Needed: the joint between a leg and a skid on a crop-spraying drone. Origin: where the two tube axes cross. z runs up the leg, y along the skid.

- Skid: 20 mm tube, passing straight through, with an M3 cross bolt along x at z = 0.
- Leg: 20 mm tube with a 1.5 mm wall, square to the skid, lower end at z = 13, with an M3 cross bolt along x at z = 33. It leans 20° sideways in use.
- A foam sleeve on the skid begins 18 mm from the origin on one side. Its 40 mm diameter is what touches the ground, and this part must not.
- Worst landing: 375 N vertically, through the skid's axis.
- Stones, mud, fertiliser, frost.
- The same part should serve left and right, front and rear.
- 800 per year.

The leg leans about the skid's own axis, so the two tubes always meet at a right angle. A plain symmetrical tee therefore fits all four corners, and one mould makes every piece. At 800 a year, glass-filled nylon moulding suits it: tough, rustproof and light.

The skid barrel is 26 mm across and 34 mm long, which leaves 1 mm to the foam and 7 mm to the ground. The leg socket is 25 mm across and reaches z = 48.

The landing puts 375 × cos 20° = 352 N along the leg. The M3 bolt takes it first, and bears on the socket's two 2.45 mm walls at 352 / (2 × 3 × 2.45) = 24 MPa. A ledge at z = 12.5, about 0.5 mm below the leg's end, catches the leg if the bolt gives. Below it, an 18 mm hole opens into the skid bore.

The side cores need taper to withdraw, and a tapered seat would grip a tube at one end only. Both seats are therefore drilled to 20.1 mm afterwards. Two 3.4 mm cross holes take the bolts.

CAD program (FreeCAD, mm):

```python
"""Skid tee. The skid runs through it along y; the leg stands in it along z."""

import FreeCAD as App
import Part
from FreeCAD import Vector

CLEAR = {2.5: 2.9, 3: 3.4, 4: 4.5, 5: 5.5}
LEG_D = 20
TEE_D, TEE_W, TEE_H, TEE_FLOOR, TEE_BOLT = 25, 34, 48, 12.5, 33


def drill(d, depth, start, direction=Vector(0, 0, -1)):
    """A hole from the start point, downward unless another direction is given."""
    return Part.makeCylinder(d / 2, depth, start, direction)


def tee_body():
    sleeve = Part.makeCylinder(TEE_D / 2 + 0.5, TEE_W, Vector(0, -TEE_W / 2, 0), Vector(0, 1, 0))
    socket = Part.makeCylinder(TEE_D / 2, TEE_H)
    return sleeve.fuse(socket).removeSplitter()


tee = tee_body()
tee = tee.cut(Part.makeCylinder(LEG_D / 2 + 0.05, TEE_W, Vector(0, -TEE_W / 2, 0), Vector(0, 1, 0)))
top = Vector(0, 0, TEE_H)
tee = tee.cut(drill(LEG_D + 0.1, TEE_H - TEE_FLOOR, top))
tee = tee.cut(drill(LEG_D - 2, TEE_H, top))
for z in (0, TEE_BOLT):
    tee = tee.cut(drill(CLEAR[3], 2 * TEE_D, Vector(TEE_D, 0, z), Vector(-1, 0, 0)))

result = tee.removeSplitter()
Part.show(result)
```
